- Holds two stacked 9 V batteries at front and ends, and a range module on its front; they slide in from behind.
- Datum: base plate's top, centre, at the motor mounts' front faces; y to the rear.
- Mounts: M2.5 threads at x = ±27, z = 12.
- Base: 2 mm thick, slots 6.3 x 2 mm at x = ±16, y = -0.5.
- Batteries: z = 21 to 56, 26.5 mm deep, 46.4 mm long or up to 2 mm less, with their terminal faces at x = 22; clips add 4.8 mm there, at the robot's left (+x). A 6 mm sponge, pressed to 3.7 mm at most, fills the right end.
- Range module: 3.2 mm holes at x = ±18.5, z = 23.5.
- Motor leads: run forward within x = ±8, below z = 17.
- Room: x = ±29.5 above z = 21, ±36 below; 1.5 mm ahead of the mounts.
- Load: 1.2 N from the batteries; up to 9 N on each end wall from the pressed sponge; 25 mm falls.
- One a year; batteries gripped by finger and thumb.

One folded sheet can be bulkhead and both end walls, so the tray is laser-cut from 1 mm 5052-H32 and bent twice at 1 mm inner radius.

The walls stand 54.9 mm apart inside: 46.4 for the longest battery, 4.8 for its clip and 3.7 for the pressed sponge. The shortest battery still presses the sponge by 0.3 mm. Outside, the walls stay within ±29.1 mm, and the foot within ±31 mm. The sponge's 9 N acts 8.5 mm behind the bulkhead's middle: 77 N mm on a section of 29 x 1 mm makes 16 MPa, and the sheet yields at about 190.

The foot lies against the mounts, with two screw holes, and two tabs drop into the base's slots. A notch 16 x 17 mm passes the motor leads. Between foot and walls the sheet narrows to 48 mm, inside both bend lines, so that the walls fold freely.

Both walls are cut back by 12 mm below a top strip, which leaves the batteries' ends open to finger and thumb. Two 2.5 mm holes take pressed-in studs for the module. Self-clinching M2.5 studs need about 5.4 mm from their centre to the sheet's edge. A 45 mm waist would leave only 4 mm: the edge would bulge and grip the stud poorly. The 48 mm waist leaves 5.5 mm, and still ends 1.8 mm inside the nearer bend.

CAD program (CadQuery, mm):

```python
"""Battery tray. Bulkhead and end walls round the batteries; the range module hangs on its front, which lies at y = 0.

That is 1 mm ahead of the motor mounts; z = 0 lies 4 mm below the base plate's top.
+x is the robot's left; TRAY_LEFT and TRAY_RIGHT are named as seen from the front.
"""

import cadquery as cq

SIDES = (-1, 1)
SHEET = 1
BEND_R = 1
M2_5 = 2.5
CLEAR = {M2_5: 2.9}
WIDTH = 98
WHEEL_D = 32
TYRE_W = 12
AXLE_Z = WHEEL_D / 2
TYRE_X = WIDTH / 2 - TYRE_W
WAIST_HALF = TYRE_X - 1  # the frame between the wheels
BASE_Z, BASE_T = 2, 2
BASE_TOP = BASE_Z + BASE_T
TRAY_SCREW_X = 27
CELL_L = 46.4
CELL_X = 22
CLIP_T = 4.5
CLIP_GAP = 0.3
CLIP_X = CELL_X + CLIP_GAP + CLIP_T  # its back, which lies on the left wall
END_GAP = 3.7
TRAY_LEFT, TRAY_RIGHT, TRAY_DEPTH, TRAY_CORNER_R = CELL_X - CELL_L - END_GAP - SHEET, CLIP_X + SHEET, 27.5, 2
TRAY_WAIST_Z, TRAY_WALL_Z, TRAY_TOP = 23, 31, 60
TRAY_FOOT_HALF, TRAY_WAIST_HALF = 31, 24  # the waist's edges stay 5.5 from the studs, which need 5.4
TAB_X = 16
TAB_W = 6
TAB_L = 1.5
MOTOR_NOTCH = (16, 17)  # lets the motor leads through
FINGER_DEPTH, FINGER_Z = 12, 55  # both walls are cut back for finger and thumb, and for the clips' leads
RANGER_Z = 27.5
RANGER_HOLES = 37


def both_sides(half):
    """The closed outline of a symmetric piece, from the corners of its +x half."""
    return half + [(-x, y) for x, y in reversed(half)]


def tray_foot():
    """The part of the front wall that lies on the motor mounts."""
    notch_half, notch_top = MOTOR_NOTCH[0] / 2, BASE_TOP + MOTOR_NOTCH[1]
    outline = both_sides([(notch_half, notch_top), (notch_half, BASE_TOP), (TRAY_FOOT_HALF, BASE_TOP),
                          (TRAY_FOOT_HALF, TRAY_WAIST_Z), (TRAY_WAIST_HALF, TRAY_WAIST_Z), (TRAY_WAIST_HALF, TRAY_WALL_Z)])
    tabs = (
        cq.Workplane("XZ")
        .pushPoints([(s * TAB_X, BASE_TOP - TAB_L / 2) for s in SIDES])
        .rect(TAB_W, TAB_L)
        .extrude(-SHEET)
    )
    screws = (
        cq.Workplane("XZ")
        .pushPoints([(s * TRAY_SCREW_X, AXLE_Z) for s in SIDES])
        .circle(CLEAR[M2_5] / 2)
        .extrude(-SHEET)
    )
    return (
        cq.Workplane("XZ")
        .polyline(outline).close()
        .extrude(-SHEET)
        .edges("|Y").edges("not >Z").fillet(1)
        .union(tabs)
        .edges("|Y").edges("<Z").fillet(0.8)
        .cut(screws)
    )


STUDS = [(s * RANGER_HOLES / 2, RANGER_Z) for s in SIDES]


def tray_wall():
    """The end walls' side profile, right across the frame."""
    cut_back = TRAY_DEPTH - FINGER_DEPTH
    return (
        cq.Workplane("YZ")
        .polyline([(0, TRAY_WALL_Z), (cut_back, TRAY_WALL_Z), (cut_back, FINGER_Z), (TRAY_DEPTH, FINGER_Z),
                   (TRAY_DEPTH, TRAY_TOP), (0, TRAY_TOP)])
        .close()
        .extrude(WAIST_HALF, both=True)
        .edges("|X").edges("not <Y").fillet(TRAY_CORNER_R)
    )


studs = cq.Workplane("XZ").pushPoints(STUDS).circle(M2_5 / 2).extrude(-SHEET)

result = (
    cq.Workplane("XY", origin=(TRAY_LEFT, 0, TRAY_WALL_Z))
    .box(TRAY_RIGHT - TRAY_LEFT, 2 * TRAY_DEPTH, TRAY_TOP - TRAY_WALL_Z, centered=False)
    .edges("|Z").fillet(BEND_R + SHEET)
    .faces("|Z").shell(-SHEET)
    .intersect(tray_wall())
    .union(tray_foot())
    .cut(studs)
)
```
